- The rear axle of a driverless vehicle rocks 2.5° each way on this shaft, whenever the floor is uneven.
- Two fixed lugs hold it: 12 mm thick, reamed in line to 20.05 mm, outer faces 262.2 mm apart.
- Between them the axle turns on two sintered bronze bushes with 20.08 mm bores, 14 mm long. Each bush's middle is 16 mm from the middle of its lug as drawn, and 18 mm with the thickest shim pack.
- Worst load: 5 kN at one bush, when the axle is locked and the vehicle's arm leans out.
- A 4 mm keeper plate lies on one lug's outer face and takes an M6 x 14 screw into the shaft, with a lock washer. It stops the shaft from sliding and turning.
- Between each lug and its bush's flange lies a pack of shim rings with 20.1 mm bores. It is 3 mm thick as drawn, and made up from 1 to 5 mm at assembly to leave 0.1 mm of play.
- The shaft is pushed in from one end, through both lugs, shim packs and bushes.
- 120 a year.

Bronze bushes want a hard, smooth, straight shaft. Ground and hardened shafting comes that way, so only its ends need work: cut to 262.2 mm, faced, and chamfered 1 mm to lead it through lugs, shims and bushes.

At 20 mm it slides into lugs and bushes alike, so it stays plain from end to end, with no steps or grooves. The worst load bends it between bush and lug, and most with a 5 mm shim pack: 5 kN x 18 mm = 90 Nm, over a section modulus of 785 mm³, gives 115 MPa. Hardened shaft steel has plenty in hand. The bush sees 5000 / (20 x 14) = 18 MPa, but only while the axle is locked and still.

One end has an M6 thread, 14 mm deep, for the keeper's screw. It lies on the axis, where bending hardly stresses the shaft. The full length brings the end flush with the lug, so the keeper lies flat on both.

The part in CadQuery (millimetres):

```python
"""Pivot shaft."""

import cadquery as cq

CHEEK_T, CHEEK_Y = 12, 108
PIVOT_D, PIVOT_FLANGE_T, PIVOT_PLAY = 20, 2, 0.1
SHIM_PACK_T = 3  # DIN 988; each is made up from 1 to 5 at assembly, to leave the play
PITCH = {6: 1}

AXLE_W = 2 * CHEEK_Y + CHEEK_T
LUG_Y = AXLE_W / 2 + PIVOT_FLANGE_T + PIVOT_PLAY + SHIM_PACK_T
SHAFT_LENGTH = 2 * (LUG_Y + CHEEK_T)

edge = 1
tap = 6
depth = 14


def tapped_bore(z, m, depth):
    """A blind tapped bore going down from z, with its core drilled on past the thread."""
    r = m / 2
    core = (m - PITCH[m]) / 2
    core_end = depth + 3 * PITCH[m]
    return (
        cq.Workplane("XZ")
        .polyline([
            (0, z),
            (r, z),
            (r, z - depth),
            (core, z - depth),
            (core, z - core_end),
            (0, z - core_end - 0.6 * core),
        ])
        .close()
        .revolve(360, (0, 0, 0), (0, 1, 0))
    )


result = (
    cq.Workplane("XY")
    .circle(PIVOT_D / 2)
    .extrude(SHAFT_LENGTH)
    .edges("%CIRCLE")
    .chamfer(edge)
    .cut(tapped_bore(SHAFT_LENGTH, tap, depth))
)
```
